- Cools the boiler end of an oil diffusion pump after switch-off: below 60 °C within 30 minutes. It stays dry while the pump works, and the first water in it turns to steam.
- Barrel: 114.3 mm in diameter, upright, 3 mm steel wall. The boiler's floor is welded on 630 mm below the inlet joint.
- Room along the barrel: 470 to 638 mm below that joint.
- Inlet boss: 18 mm in diameter, at 481 mm. Its side hole is 8.1 mm, tangential, centred 6.5 mm above the barrel's surface. The tube starts 4 mm from the boss's axis.
- Drain: steel tube 6 mm outside, pushed 6 mm into the lower end.
- Water: 1 L/min at up to 6 bar.
- Tube comes in 6 m lengths. The bender needs 12 mm of straight between bends in different planes.
- Quantity: 200 a year.

Heat must leave the boiler through the barrel's wall, so I wind the tube round it just above the floor. The coil is 8 x 0.9 mm copper, bent to shape and brazed on, with a 0.1 mm gap to the barrel.

- **Turns.** It makes 10.4 turns over 144 mm, ending about 1.5 mm above the floor's top face. That takes about 4.05 m, so one stock length does it without a joint. The cooling time is to be tested.
- **Pitch.** It is 13.2 mm, but 22 mm over the first 270°. The tube then passes the boss with 5.4 mm to spare; at 13.2 mm throughout it would run into it.
- **Lead-in.** A 38° bend of radius 26 mm brings the tube down from the boss to the barrel, with 16 mm of straight before the winding.
- **Wall.** The 6.2 mm bore takes the drain tube with 0.1 mm all round for braze. At 6 bar the wall sees 0.6 x 6.2/1.8 = 2 MPa.

The part in build123d (millimetres):

```python
"""Quench coil. Origin: centre of the tube's upper end, 481 mm below the inlet joint; x runs along the tube there, y towards the barrel, z up."""

from math import ceil, cos, hypot, radians, sin, sqrt, tan, tau
from build123d import *

BARREL_D = 114.3
BARREL_R = BARREL_D / 2
COIL_D = 8
COIL_WALL = 0.9
COIL_BEND = 26
EASE = 8
COIL_R = (BARREL_D + COIL_D) / 2 + 0.1
BOSS_HOLE = 6.5
LEAD_ANGLE, LEAD_START, LEAD_HIGH, TAIL = 38, 4, BARREL_R + BOSS_HOLE, 12
LEAD_CORNER = (COIL_R - LEAD_HIGH * cos(radians(LEAD_ANGLE))) / sin(radians(LEAD_ANGLE))
LEAD_ROUND = COIL_BEND * tan(radians(LEAD_ANGLE / 2))
LEAD_IN = (LEAD_CORNER - LEAD_ROUND - LEAD_START, 0, LEAD_ANGLE, COIL_BEND)
LEAD_ON = sqrt(LEAD_HIGH**2 + LEAD_CORNER**2 - COIL_R**2) - LEAD_ROUND
QUENCH_COIL = [LEAD_IN, (LEAD_ON, 0, 270, COIL_R, -22), (0, 0, 3465, COIL_R, -13.2), (TAIL,)]


def walk(at, feed, turn=0, angle=0, radius=0, pitch=0, share=1):
    """A tube's frame (x ahead, y into the bend) after a straight and that share of its bend."""
    return at * Pos(feed, 0, 0) * Rot(X=turn) * Pos(0, radius, pitch * share * angle / 360) * Rot(Z=share * angle) * Pos(0, -radius, 0)


def tube_end(rows):
    return walk(tube_end(rows[:-1]), *rows[-1]) if rows else Location()


def helix_points(start, row):
    """Points of a helix for a chain of tangent arcs, two to a step; its ends ease into the straights."""
    *_, angle, radius, pitch = row
    ease, steps = EASE / (radians(angle) * radius), ceil(angle / 120)
    shares = [0, *[ease + (1 - 2 * ease) * k / steps for k in range(steps + 1)], 1]
    frames = [walk(start, *row, share=s) for s in shares]
    ways = [(f.x_axis.direction + f.z_axis.direction * (pitch / (tau * radius) * (0 < s < 1))).normalized() for f, s in zip(frames, shares)]
    for a, b, u, v in zip(frames, frames[1:], ways, ways[1:]):
        chord = b.position - a.position
        reach = chord.length**2 / (chord.dot(u + v) + hypot(chord.dot(u + v), chord.length * (u - v).length))
        yield from (a.position + (chord + (u - v) * reach) / 2, b.position)


d = COIL_D
wall = COIL_WALL
rows = QUENCH_COIL

path = []
for k, row in enumerate(rows):
    start = tube_end(rows[:k])
    point, heading = walk(start, row[0]).position, start.x_axis.direction
    if row[0]:
        path.append(Edge.make_line(start.position, point))
    for end in helix_points(start, row) if len(row) == 5 else [walk(start, *row).position] if len(row) == 4 else []:
        path.append(Edge.make_tangent_arc(point, heading, end))
        point, heading = end, path[-1] % 1
with BuildPart() as tube:
    with BuildSketch(Plane.YZ) as section:
        Circle(d / 2)
        Circle(d / 2 - wall, mode=Mode.SUBTRACT)
    skins = [Shell.sweep(Wire.make_circle(r, Plane(edge @ 0, z_dir=edge % 0)), edge).face() for edge in path for r in (d / 2, d / 2 - wall)]
    add(Solid(Shell([section.sketch.face(), *skins, tube_end(rows) * section.sketch.face()])))

result = tube.part
```
